Folding bellows cover the guides of a laser cutting machine. When they are packed together at the end of the travel they tend to bulge sideways and rise. This part holds them in.

Datum: x = 0 is the outer face of the machine's side cover, outward positive; y = 0 is the end nearest the gantry; z is the height above the floor.

- Bellows: outer side at x = -4, from z = 666 to 735.
- The gantry comes as close as y = -11.
- A moving cable hood passes at x = 20, above z = 737.
- The cover's top is at z = 662. Behind the cover, a steel girder has M8 threads at y = 140 and 212, z = 540 and 600.
- A steel block, y = 0 to 20 and z = 740 to 780, will be welded to the inner face to reach over the bellows.
- People lean on the top edge with up to 300 N.
- 120 a year.

It has to stand up beside the bellows, fixed only at its foot, in a gap of 20 mm. A single thick plate does that without ribs: S235, 12 mm, laser-cut and powder-coated.

The four M8 screws are countersunk flush from outside, so the hood passes with 8 mm to spare. With 300 N at the top edge, 180 above the upper screws, and the two countersinks there, each 18 wide, taken off the foot's width, the foot sees at most 300 x 180 / ((128 - 2 x 18) x 12² / 6) = 24 MPa, about a tenth of the steel's yield strength of 235.

The foot spans y = 112 to 240 and reaches down to z = 515, round the screws. From there an arm runs toward the gantry to y = 0, where the block is welded. The arm needs no fixing, so it ends at z = 655, where it overlaps the cover's top edge by 7 mm and leaves no slit. The plate rises to 780, which backs the block over its whole height.

The outer top corner has a radius of 70, the others 6, and the cut edges are broken by 0.3 mm.

The model, in build123d:

```python
"""Stop plate."""

from functools import cache
from build123d import *

CLEAR = {3: 3.4, 4: 4.5, 5: 5.5, 6: 6.6, 8: 9, 10: 11, 12: 13.5}  # ISO 273
EDGE_BREAK = 0.3  # of the cut edges that a hand meets
STOP_PLATE_T = 12
STOP_SCREWS = [(y, z) for y in (140, 212) for z in (540, 600)]  # flush and black
STOP_TOP = 780
LEFT = (-1, 0, 0)
BASE = (Align.CENTER, Align.CENTER, Align.MIN)


def facing(point, way):
    """A place at the point, with its z along the way."""
    return Plane(origin=point, z_dir=way).location


def bosses(points, way, d, length, mode=Mode.ADD):
    with Locations(*[facing(p, way) for p in points]):
        Cylinder(d / 2, length, align=BASE, mode=mode)


def holes(points, way, d, depth):
    bosses(points, way, d, depth, Mode.SUBTRACT)


def countersinks(points, way, screw, depth):
    holes(points, way, CLEAR[screw], depth)
    with Locations(*[facing(p, way) for p in points]):  # ISO 10642
        Cone(1.12 * screw, screw / 2, 0.62 * screw, align=BASE, mode=Mode.SUBTRACT)


def break_edges(sheet, t, size, round_holes=False):
    """Chamfers a sheet's outline and openings on both sides; round holes stay sharp for clinch nuts and studs, unless asked for. With no size the sheet stays as it is cut."""
    if size:
        narrow = lambda face: 2 * face.area < t * sum(edge.length for edge in face.edges())
        cut = {edge for face in sheet.faces() if narrow(face) for edge in face.edges() if round_holes or not edge.is_closed}
        chamfer([edge for face in sheet.faces() if not narrow(face) for edge in face.edges() if edge in cut], size)


def corner(sketch, point):
    return sketch.vertices().sort_by_distance((*point, 0))[0]


def outline(points, plane=Plane.XY):
    """A closed outline; a third number rounds that corner."""
    with BuildSketch(plane) as sketch:
        Polygon(*[p[:2] for p in points], align=None)
        for p in points:
            if len(p) > 2:
                fillet(corner(sketch, p[:2]), p[2])
    return sketch.sketch


def stop_plate(edge_break):
    """y runs away from the gantry; the plate stands on the side cover, and keeps the folded bellows from bulging out."""
    with BuildPart() as plate:
        extrude(outline([(0, 655, 6), (112, 655, 6), (112, 515, 6), (240, 515, 6), (240, STOP_TOP, 70), (0, STOP_TOP, 6)], Plane.YZ), STOP_PLATE_T)
        countersinks([(STOP_PLATE_T, u, z) for u, z in STOP_SCREWS], LEFT, 8, STOP_PLATE_T)
        break_edges(plate, STOP_PLATE_T, edge_break)
    return plate.part


@cache
def make_stop_plate(edge_break=EDGE_BREAK):
    return stop_plate(edge_break)


result = make_stop_plate()
```
